- A removable stop: it limits how far an adjusting screw can be backed out.
- It sits on the screw's neck, 4.7 mm in diameter and 5.2 mm long.
- On one side is the screw's 12 mm collar. On the other is a fixed brass nut, about 11.6 × 11.9 mm, with a 6 mm thread.
- The collar must stop 5 mm short of the nut.
- It goes on from the side, by hand, once screw and spring are in place, and must then stay put while the screw turns.
- All this happens in a greased channel 18 mm square.
- Worst load: a strong hand turning the knob against the stop squeezes it with 2.7 kN.
- Yearly need: 2,000.

A ring that opens on one side can be pushed on late and pulled off for service. Acetal springs enough for that and is kind to the turning neck.

The 5 mm of spacing is simply the sheet's thickness, so the clip is a flat laser-cut outline. Extruded acetal sheet is usually sold 0.2 to 0.7 mm over its nominal thickness, too thick for the 5.2 mm neck, so it is bought planed to 5 ± 0.1 mm. It is 14 mm outside, which covers the collar and clears the channel by 2 mm a side.

The bore is 4.9 mm, 0.2 mm over the neck, so it turns freely. The mouth narrows to 4.1 mm, so each lip gives 0.3 mm as it snaps over. Outside the lips the mouth flares at 15° a side and guides the clip on.

Between collar and nut, less the thread and the mouth, about 69 mm² bear the squeeze: 2,700 / 69 = 39 MPa, which solid acetal stands for a short push.

The model, in CadQuery:

```python
"""Knob clip."""

import math
import cadquery as cq

SLIDE_PLAY = 0.2
KNOB_NECK_D = 4.7
KNOB_CLIP_D, KNOB_CLIP_T, KNOB_CLIP_BARB = 14, 5, 0.3  # between the screw's collar and the nut, it is the stop; until it is in, the spring lies free with 2 to spare


def tan(angle):
    return math.tan(math.radians(angle))


def both_sides(half):
    """A symmetric outline from its half."""
    return half + [(-x, y) for x, y in reversed(half) if x]


mouth = KNOB_NECK_D / 2 - KNOB_CLIP_BARB
opening = (
    cq.Workplane("XY")
    .polyline(both_sides([(mouth, 0), (mouth, KNOB_NECK_D / 2), (mouth + KNOB_CLIP_D * tan(15), KNOB_NECK_D / 2 + KNOB_CLIP_D)]))
    .close()
    .extrude(KNOB_CLIP_T)
)

clip = (
    cq.Workplane("XY")
    .circle(KNOB_CLIP_D / 2)
    .circle((KNOB_NECK_D + SLIDE_PLAY) / 2)
    .extrude(KNOB_CLIP_T)
    .cut(opening)
)

result = clip
```
